**The upper eye of a prosthetic knee's damper**

- Datum: the pivot axis. An 8 mm shaft runs in a pressed-in plain bush, 10 mm outside and 12 mm long.
- The eye turns about 120 degrees in a fork 12.4 mm wide, whose root is 9.4 mm from the axis. Just above the root, the edge of a plate comes to 8.4 mm from the axis.
- It mounts on a bracket face 26.5 mm below the axis. That face has four M2.5 threads at 15.8 mm across the pivot's direction and 17.2 mm along it.
- The damper pushes with up to 8.6 kN and pulls with up to 3.7 kN.
- A servo lies just under the mounting face and must be reachable when this part is off. It sits in a slot 10.5 mm wide, which runs through the face of the 7075-T6 bracket along the pivot's direction, midway between the threads.
- Indoor use; five a year.

Push goes into the bracket face on both sides of the servo's slot. The neck is 15 mm across the slot and overlaps each side by 2.25 mm, so 2 × 2.25 × 12 mm² carries 8.6 kN at about 160 MPa, a third of what makes 7075-T6 yield. Pull hangs on four small screws. Each takes 3.7 / 4 = 0.93 kN, or about 275 MPa in an M2.5 thread, so they must be good screws and evenly tightened.

I mill the part from 7075-T6. The eye is 12 mm wide, 0.2 mm clear of the fork on each side, and its 7.5 mm radius clears the fork's root by 1.9 mm and the plate's edge by 0.9 mm. That leaves 2.5 mm of wall round the bush. In pull, 2 × 2.5 × 12 mm² carries 3.7 kN at 62 MPa.

A neck as wide as the eye runs down to a flange 21 × 22.5 mm and 3.5 mm thick. The screws stand just outside the neck, so their heads clear it while the flange bends over a short lever. A 0.3 mm lead-in starts the bush.

The part in FreeCAD (millimetres):

```python
"""Bearing housing."""

import FreeCAD as App
import Part
from FreeCAD import Vector

CLEAR = {2: 2.4, 2.5: 2.9, 3: 3.4, 4: 4.5, 5: 5.5, 6: 6.6, 10: 11}
BUSH_D = 10
EYE_R, EYE_W, EYE_FLANGE_Z, EYE_SCREWS = 7.5, 12, (-26.5, -23), (15.8, 17.2)
CAGE_X = 21
CAGE_Y = (-11.25, 21.25)


def corners(x, y):
    return [(i * x / 2, j * y / 2) for i, j in ((1, 1), (-1, 1), (-1, -1), (1, -1))]


def drilled(d, depth, point, way):
    """A hole's cylinder, going in from point; way looks outward."""
    return Part.makeCylinder(d / 2, depth, point, way * -1)


def lead_in(d, size, point, way):
    return Part.makeCone(d / 2 + size, d / 2, size, point, way * -1)


def eye_outline(y=0):
    arc = Part.Arc(Vector(EYE_R, y, 0), Vector(0, y, EYE_R), Vector(-EYE_R, y, 0)).toShape()
    sides = Part.makePolygon([
        Vector(-EYE_R, y, 0),
        Vector(-EYE_R, y, EYE_FLANGE_Z[1]),
        Vector(EYE_R, y, EYE_FLANGE_Z[1]),
        Vector(EYE_R, y, 0),
    ])
    return Part.Face(Part.Wire([arc] + sides.Edges))


flange_t = EYE_FLANGE_Z[1] - EYE_FLANGE_Z[0]
flange = Part.makeBox(CAGE_X, -2 * CAGE_Y[0], flange_t,
                      Vector(-CAGE_X / 2, CAGE_Y[0], EYE_FLANGE_Z[0]))
eye = eye_outline(-EYE_W / 2).extrude(Vector(0, EYE_W, 0))
housing = flange.fuse(eye).removeSplitter()

bush_end = Vector(0, EYE_W / 2, 0)
housing = housing.cut(drilled(BUSH_D, EYE_W, bush_end, Vector(0, 1, 0)))
housing = housing.cut(lead_in(BUSH_D, 0.3, bush_end, Vector(0, 1, 0)))
for x, y in corners(*EYE_SCREWS):
    housing = housing.cut(drilled(CLEAR[2.5], flange_t, Vector(x, y, EYE_FLANGE_Z[1]), Vector(0, 0, 1)))

result = housing.removeSplitter()
Part.show(result)
```
